- First driving gear in the wheel drive of a floor-cleaning robot. 60,000 a year.
- Datum: the motor's mounting face, heights outward along its shaft.
- Motor shaft: 2 mm, knurled, ends at 7.4 mm. The motor's boss, 6.4 mm across, ends at 1.6 mm.
- It drives an acetal gear: module 0.5, 45 teeth, 20° pressure angle, profile shift −0.3, centre distance 14.25 mm, teeth from 3.6 to 6.8 mm.
- Ratio 3.75:1.
- Motor: about 5,000 rpm at work, 18 mN m at stall, both directions.
- Runs in synthetic grease inside a closed case.
- It must stay on the shaft without a separate fastener.

The ratio fixes 45 / 3.75 = 12 teeth. So few teeth would be undercut without a profile shift of (17 − 12) / 17 = 0.29, so I use +0.3, which also keeps the given centre distance.

Stall puts 18 mN m / 3 mm = 6 N on a tooth. Over the 3.2 mm of shared face, with a form factor of 0.3, that is 12.5 MPa, which suits plain PA6. Nylon on acetal also wears better than acetal on itself.

The teeth run from 2.4 to 7.2 mm. They overlap the mating gear at both ends, clear the motor's boss by 0.8 mm and use nearly all of the shaft. The bore is 1.95 mm, a press fit on the knurl, with a 0.3 mm lead-in at the motor's end. About 1.5 mm of wall remains between bore and tooth root.

It is injection moulded, with a pin gate in the outer end face, away from the teeth.

CAD program (FreeCAD, mm):

```python
"""Wheel pinion."""

from math import acos, cos, degrees, pi, radians, sin, tan

import FreeCAD as App
import Part
from FreeCAD import Vector

CASE_SPLIT = 8
WHEEL_STAGES = [(0.5, 12, 45), (0.6, 12, 50), (0.7, 12, 48)]  # module, pinion, wheel
SHIFT = 0.3


def polar(r, angle, z):
    return Vector(r * cos(radians(angle)), r * sin(radians(angle)), z)


def gear_outline(module, teeth, shift, z):
    """Involute teeth of 20 degrees, one of them on +x, with 0.16 module of backlash in a pair."""
    pitch, pressure = module * teeth / 2, radians(20)
    base, tip, root = pitch * cos(pressure), pitch + module * (1 + shift), pitch - module * (1.25 - shift)
    involute = lambda a: tan(a) - a
    half = lambda r: degrees((pi / 2 + 2 * shift * tan(pressure) - 0.08) / teeth + involute(pressure) - involute(acos(min(base / r, 1))))
    start = max(base, root)
    flank = [start, (start + tip) / 2, tip]
    edges = []
    for k in range(teeth):
        a, b = 360 * k / teeth, 360 * (k + 1) / teeth
        rising = [polar(r, a - half(r), z) for r in flank]
        falling = [polar(r, a + half(r), z) for r in reversed(flank)]
        root_in, root_out = polar(root, a - half(start), z), polar(root, a + half(start), z)
        if root < base:
            edges.append(Part.LineSegment(root_in, rising[0]).toShape())
        edges.append(Part.Arc(*rising).toShape())
        edges.append(Part.LineSegment(rising[-1], falling[0]).toShape())
        edges.append(Part.Arc(*falling).toShape())
        if root < base:
            edges.append(Part.LineSegment(falling[-1], root_out).toShape())
        edges.append(Part.LineSegment(root_out, polar(root, b - half(start), z)).toShape())
    return Part.Face(Part.Wire(edges))


def bore(d, mouth, floor):
    """A bore with a lead-in chamfer at its mouth."""
    lead_in = mouth + (0.3 if floor > mouth else -0.3)
    profile = [(0, mouth), (d / 2 + 0.3, mouth), (d / 2, lead_in), (d / 2, floor), (0, floor), (0, mouth)]
    face = Part.Face(Part.makePolygon([Vector(r, 0, z) for r, z in profile]))
    return face.revolve(Vector(0, 0, 0), Vector(0, 0, 1), 360)


shaft = 2

module, teeth, _ = WHEEL_STAGES[0]
part = gear_outline(module, teeth, SHIFT, 2.4).extrude(Vector(0, 0, 7.2 - 2.4))
part = part.cut(bore(shaft - 0.05, 2.4, CASE_SPLIT))

result = part
Part.show(result)
```
